We need the driven pulley for the belt that tilts the robot's hand. The belt is HTD 5M, 9 mm wide and 500 mm long, and the driving pulley has 24 teeth at 190 mm centres; the ratio must be 1:1. The shaft is 10 mm thick with a 3 x 3 x 8 key. Your pulley rests on a 0.5 mm shim, 13.5 mm across, against a bearing's inner ring. From the shim's face, the belt runs at 2.25 to 11.25 mm, the key's middle lies at 8.5 mm, the shaft ends at 14 mm, and a fixed cover begins at 15.5 mm. The driving pulley already guides the belt's outer edge. Nothing holds your pulley along the shaft except what you provide. Peak torque 2.1 N m, top speed 3,900 rpm, dry. 800 a year.

A 1:1 ratio means 24 teeth, 37.1 mm over the tips. The belt pulls 2.1 / 0.0191 = 110 N at peak, which is modest for its width.

The pulley is 14 mm long, flush with the shaft's end and 1.5 mm under the cover. Its toothed face spans 2 to 13 mm, 11 mm for a 9 mm belt. It has one rim, 42 mm across, on the shim side only, since the other pulley guides the far edge. With one end open the tooth gaps can be milled straight in, and the belt slips on from outside.

An M5 set screw, square to the key, holds it along the shaft. The screw goes in through a tooth, because there is no room for a longer hub.

The key bears on the keyway with roughly 60 MPa, so free-cutting steel will do. It turns, mills and broaches cleanly, and is blackened.

The model, in build123d:

```python
"""Tilt pulley."""

import math
from collections import namedtuple
from build123d import *

LEAD_IN = 0.5
THREAD_PITCH = {3: 0.5, 4: 0.7, 5: 0.8, 6: 1, 8: 1.25, 10: 1.5, 12: 1.75, 16: 2, 20: 2.5}
KEY = 3
SHIM = 0.5
BELT_PITCH = 5
PITCH_LINE = 0.57
PULLEY_LENGTH = 14.5
GROOVE_WIDTH, GROOVE_DEPTH, GROOVE_MOUTH, TIP_RADIUS, PULLEY_FACE, PULLEY_RIM = 3.2, 2.16, 3.35, 0.5, 11, 1.5
X, Y, Z = Vector(1, 0, 0), Vector(0, 1, 0), Vector(0, 0, 1)
CENTRE = [(0, 0)]


def polar(r, angle, x=0, y=0):
    return x + r * math.cos(math.radians(angle)), y + r * math.sin(math.radians(angle))


def at(x, y, z, normal, along=None):
    """A plane; its own x is X, or Y if it faces along X."""
    return Plane((x, y, z), along or (Y if abs(normal.X) > 0.9 else X), normal)


def across(x, normal=X):
    return at(x, 0, 0, normal)


def corners(*points):
    """The circles at a polygon's corners (x, y, radius); a hollow corner gets a negative radius."""
    circles = []
    for before, (x, y, *r), after in zip(points[-1:] + points, points, points[1:] + points):
        a, b = (Vector(p[0] - x, p[1] - y).normalized() for p in (before, after))
        turn = b.cross(a).Z
        centre = Vector(x, y) + (a + b) * (r[0] / abs(turn) if r else 0)
        circles.append((centre.X, centre.Y, math.copysign(r[0], turn) if r else 0))
    return circles


def tangents(circles):
    """The straight stretches of a string laid anticlockwise round circles (x, y, radius)."""
    lines = []
    for (x0, y0, r0), (x1, y1, r1) in zip(circles, circles[1:] + circles):
        angle = math.degrees(math.atan2(y1 - y0, x1 - x0) - math.acos((r0 - r1) / math.hypot(x1 - x0, y1 - y0)))
        lines.append((polar(r0, angle, x0, y0), polar(r1, angle, x1, y1)))
    return lines


def outline(circles):
    """The face inside that string."""
    if len(circles) == 1:
        return Face(Wire.make_circle(circles[0][2], Plane(circles[0][:2])))
    lines, edges = tangents(circles), []
    for (a, b), (c, _) in zip(lines, lines[1:] + lines):
        edges.append(Edge.make_line(a, b))
        if math.dist(b, c) > 1e-6:
            edges.append(Edge.make_tangent_arc(b, Vector(b) - Vector(a), c))
    return Face(Wire(edges))


def prism(plane, circles, height):
    return Solid.extrude(plane * outline(circles), plane.z_dir * height)


def spun(plane, *points, chamfered=False):
    """A profile of (radius, height, corner radius) revolved about the plane's normal."""
    if chamfered:
        points = dict.fromkeys((round(r, 6), round(z, 6)) for line in tangents(corners(*points)) for r, z in line)
    return plane * Solid.revolve(Plane.XZ * outline(corners(*points)), 360, Axis.Z)


def ring(bore, d, z0, z1, plane=Plane.XY):
    return spun(plane, (bore / 2, z0), (d / 2, z0), (d / 2, z1), (bore / 2, z1))


def stepped(start, *steps, hole=False, edge=LEAD_IN):
    """The (radius, z) line of a shaft or bore from steps (diameter, z at its end), with its standing edges chamfered."""
    line, way = [], -1 if hole else 1
    for k, (d, end) in enumerate(steps):
        first, last = (min(edge, max(0, way * (d - steps[n][0]) / 4)) if 0 <= n < len(steps) else edge for n in (k - 1, k + 1))
        line += [(d / 2 - way * first, start), (d / 2, start + first), (d / 2, end - last), (d / 2 - way * last, end)]
        start = end
    return list(dict.fromkeys(line))


Turned = namedtuple("Turned", "outside inside", defaults=[()])


def half_section(shape):
    inside = shape.inside or [(0, shape.outside[0][1]), (0, shape.outside[-1][1])]
    return Plane.XZ * outline(corners(*shape.outside, *inside[::-1]))


Cut = namedtuple("Cut", "kind plane size depth spots fine", defaults=[CENTRE, None])


def pitch_of(cut):
    return cut.fine or THREAD_PITCH[cut.size]


def cutter(cut):
    kind, _, size, depth, *_ = cut
    if kind == "face":
        return prism(Plane.XY, size if isinstance(size, list) else [(0, 0, size / 2)], depth)
    if kind == "pocket":
        return prism(Plane.XY, size, -depth)
    if kind in ("groove", "recess"):
        return ring(*size, -depth, 0)
    if kind == "notch":
        ends = [spun(at(x, 0, 0, Z), (0, -depth), (depth, 0), (0, 0)) for x in (-size / 2, size / 2)]
        return prism(across(-size / 2), corners((0, -depth), (depth, 0), (-depth, 0)), size).fuse(*ends)
    r = size / 2
    if kind == "bore":
        return spun(Plane.XY, (0, -depth), (r, -depth), (r, -LEAD_IN), (r + LEAD_IN, 0), (0, 0))
    if kind == "tap":
        core, floor = r - pitch_of(cut) / 2, -depth - 2.5 * pitch_of(cut)
        return spun(Plane.XY, (0, floor), (core, floor), (core, -depth), (r, -depth), (r, 0), (0, 0))
    return ring(0, size, -depth, 0)


def machine(cuts):
    """Takes the machined features out of the part being built."""
    for cut in cuts:
        tool = cutter(cut)
        add([cut.plane * Pos(*spot) * tool for spot in cut.spots], mode=Mode.SUBTRACT)


def keyway(bore, width, z0, z1):
    """Takes a keyway out of the hub being built."""
    with Locations((0, 0, z0)):
        Box(keyway_top(bore, width), width, z1 - z0, align=(Align.MIN, Align.CENTER, Align.MIN), mode=Mode.SUBTRACT)


def keyway_top(bore, width):
    return bore / 2 + width / 2


Pulley = namedtuple("Pulley", "teeth lead hubs bores key set_screw abutment", defaults=[KEY, False, 0])
TILT_PULLEY = Pulley(24, 1 - SHIM, (21, 21), [(10, PULLEY_LENGTH - SHIM)], set_screw=True)


def tip_radius(pulley):
    return round(pulley.teeth * BELT_PITCH / math.tau - PITCH_LINE, 2)


def pulley_bore(pulley):
    return round(min(pulley.bores)[0])


def pulley_blank(pulley):
    d, end = 2 * tip_radius(pulley), pulley.bores[-1][1]
    hub = [(pulley.hubs[1], end - 1), (pulley.abutment, end)] if pulley.abutment else [(pulley.hubs[1], end)]
    steps = (pulley.hubs[0], pulley.lead), (d + 5, pulley.lead + PULLEY_RIM), (d, pulley.lead + PULLEY_RIM + PULLEY_FACE), *hub
    return Turned(stepped(0, *steps, edge=0.3), stepped(0, *pulley.bores, hole=True, edge=0.3))


def pulley_grooves(pulley):
    """HTD 5M: a round root, flared flanks and rounded tips."""
    r, top, tip = GROOVE_WIDTH / 2, at(0, 0, pulley.lead + PULLEY_RIM + PULLEY_FACE, Z), tip_radius(pulley)
    y = GROOVE_MOUTH / 2 + TIP_RADIUS
    x = math.sqrt((tip + 0.03 - TIP_RADIUS) ** 2 - y ** 2)
    half = [(x + 4, y + 0.1, 0), (x + TIP_RADIUS, y + 0.1, 0), (x, y, -TIP_RADIUS)]
    gap = [(tip - GROOVE_DEPTH + r, 0, r), *((u, -v, size) for u, v, size in half[::-1]), *half]
    return [Cut("pocket", top.rotated((0, 0, 360 * (k + 0.5) / pulley.teeth)), gap, PULLEY_FACE) for k in range(pulley.teeth)]


def pulley_screws(pulley):
    """A set screw's thread, square to the key."""
    return [Cut("tap", at(0, tip_radius(pulley), 9.5, Y), 5, tip_radius(pulley) - pulley_bore(pulley) / 2 + 1)] * pulley.set_screw


pulley = TILT_PULLEY

with BuildPart() as wheel:
    revolve(half_section(pulley_blank(pulley)), Axis.Z)
    add([groove.plane * cutter(groove) for groove in pulley_grooves(pulley)], mode=Mode.SUBTRACT)
    keyway(pulley_bore(pulley), pulley.key, 0, pulley.bores[-1][1])
    machine(pulley_screws(pulley))

result = wheel.part
```
